- Closes the motor barrel of a robot joint, holds the shaft's rear bearing and the brake solenoid, and carries a circuit board.
- Datum: motor axis; z = 0 is the barrel's end face, positive away from the motor.
- Barrel: 100.05 mm bore; four M4 threads on a 110 mm circle, at 45° to x.
- Bearing 30 × 42 × 7, from z = 1 to 8. A wave washer behind it, 1.2 mm high, presses it toward the motor with 50 N.
- Solenoid: M8 × 1 nose, 5 mm long, at radius 31 mm and 240°. Its pin stops the shaft at z = −6, with up to 1.3 kN sideways.
- Board: six standoffs with M3 studs on a 130 mm circle, from 30° in 60° steps.
- Wires rise at x = 65. A tab to tie them to, with two M2.5 screws 12 mm apart, stands at x = 61, centred on y = −6.
- Room: radius 70.5 mm; an encoder turns from z = 11.5.
- 8,000 a year, in a dry housing.

The bearing has to run true to the motor bore, so I turn the plate from 6061-T6. The 99.96 mm pilot and the 42 mm bearing seat open to the same side and can be cut in one holding.

The plate is 5 mm thick, which gives the solenoid's nose its full thread. Inside the pilot the underside is relieved to radius 35.1 mm, just past the nose, so the nose ends flush there. A stop puts 1.3 kN × 31 mm = 40 N m on the plate. The pilot takes the side force, and the four M4 screws share the torque at about 180 N each.

A hub rises to z = 10.5, which leaves 1 mm below the encoder. Its lip, 36 mm in the bore, backs the wave washer and clears the shaft. The rim is 137.2 mm across, enough to surround the standoff threads, and is cut flat at x = 61. The wires pass there, and the flat takes two M2.5 threads for the tab.

The model, in CadQuery:

```python
"""Large bearing plate. The barrel's end face, z = 0 in the brief, is at z = 32 here; the axes point the same way."""

import math
import cadquery as cq

PITCH = {2: 0.4, 2.5: 0.45, 3: 0.5, 4: 0.7, 5: 0.8, 6: 1, 8: 1.25}
CLEARANCE = {2: 2.4, 2.5: 2.7, 3: 3.4, 4: 4.5, 5: 5.5, 6: 6.6, 8: 8.5}
BEARING_WIDTH, BEARING_SECTION = 7, 6  # series 68
LEAD_IN = 0.5
SLIP = 0.02
PLATE_T, PLATE_PILOT, PLATE_HUB, PRELOAD_GAP = 5, 2, 10.5, 1.2
SOLENOID_THREAD = 8
ANCHOR_SPAN = 12
ANCHOR_SCREW = 2.5
ANCHOR_THREAD = 5.8
ANCHOR_Y = -6


class Large:
    """A joint module. Its origin is where its axis (z, toward the lid) meets that of its side port (x)."""
    posts = 6  # lid screws
    post_r = 65
    wall = 4
    motor_r = 50
    journal_d = 30
    pin_r = 31
    pin_angle = 240
    plate = 32  # the bearing plate's underside
    plate_screws = 4
    plate_screw = 4

    journal_r = journal_d / 2
    race_r = journal_r + BEARING_SECTION
    barrel_r = motor_r + wall
    plate_bolt_r = motor_r + plate_screw + 1
    plate_r = post_r + 3.6
    edge_x = max(barrel_r, round(post_r * math.cos(math.pi / posts) + 4.5))


def polar(r, angle):
    return r * math.cos(math.radians(angle)), r * math.sin(math.radians(angle))


def angles(count):
    """Evenly spaced, half a step to each side of +x."""
    return [(k + 0.5) * 360 / count for k in range(count)]


def circle_of(r, count):
    return [polar(r, a) for a in angles(count)]


def shifted(contour, z, way=1):
    return [(r, z + way * h) for r, h in contour]


def revolved(section):
    """A section of (radius, z) turned about z."""
    return cq.Workplane("XZ").polyline(section).close().revolve(360, (0, 0), (0, 1))


def blind_hole(d, z, depth, drill, beyond):
    """From z; a negative depth goes down. Its drill runs on beyond it, and ends in a 140 degree point."""
    core, way = drill / 2, math.copysign(1, depth)
    bottom = z + depth + way * beyond
    return revolved([(0, z), (d / 2, z), (d / 2, z + depth), (core, z + depth), (core, bottom), (0, bottom + way * core * math.tan(math.radians(20)))])


def tapped(d, z, depth):
    return blind_hole(d, z, depth, d - PITCH[d], 2 * PITCH[d])


def plate_outside(j):
    pilot, hub = j.motor_r - SLIP, j.race_r + 2.2
    return shifted([(pilot - 0.4, -PLATE_PILOT), (pilot, 0.4 - PLATE_PILOT), (pilot, 0), (j.plate_r, 0), (j.plate_r, PLATE_T), (hub, PLATE_T), (hub, PLATE_HUB)], j.plate)


def plate_inside(j):
    recess, back = j.pin_r + SOLENOID_THREAD / 2 + 0.1, 1 + BEARING_WIDTH + PRELOAD_GAP
    return shifted([(recess, -PLATE_PILOT), (recess, 0), (j.race_r + LEAD_IN, 0), (j.race_r, LEAD_IN), (j.race_r, back), (j.race_r - 3, back), (j.race_r - 3, PLATE_HUB)], j.plate)


def anchor_points():
    return [(0, side * ANCHOR_SPAN / 2) for side in (-1, 1)]


def anchor_holes(place):
    hole = tapped(ANCHOR_SCREW, 0, -ANCHOR_THREAD).val()
    return cq.Workplane(place).pushPoints(anchor_points()).eachpoint(lambda loc: hole.moved(loc), True)


def anchor_place(j):
    """On the bearing plate's flat, with its x toward the board."""
    return cq.Plane(origin=(j.edge_x, ANCHOR_Y, j.plate + PLATE_T / 2), xDir=(0, 0, 1), normal=(1, 0, 0))


j = Large

low, high = j.plate - PLATE_PILOT, j.plate + PLATE_T
beyond_edge = (
    cq.Workplane("XY", origin=(j.edge_x, 0, low))
    .box(j.plate_r, 2 * j.plate_r, high - low, centered=(False, True, False))
)
holes = (
    cq.Workplane("XY", origin=(0, 0, low))
    .pushPoints(circle_of(j.plate_bolt_r, j.plate_screws)).circle(CLEARANCE[j.plate_screw] / 2).extrude(high - low)
    .pushPoints(circle_of(j.post_r, j.posts)).circle(3 / 2).extrude(high - low)
    .pushPoints([polar(j.pin_r, j.pin_angle)]).circle(SOLENOID_THREAD / 2).extrude(high - low)
)

result = (
    revolved(plate_outside(j) + plate_inside(j)[::-1])
    .cut(beyond_edge)  # the wires pass here
    .cut(holes)
    .cut(anchor_holes(anchor_place(j)))
)
```
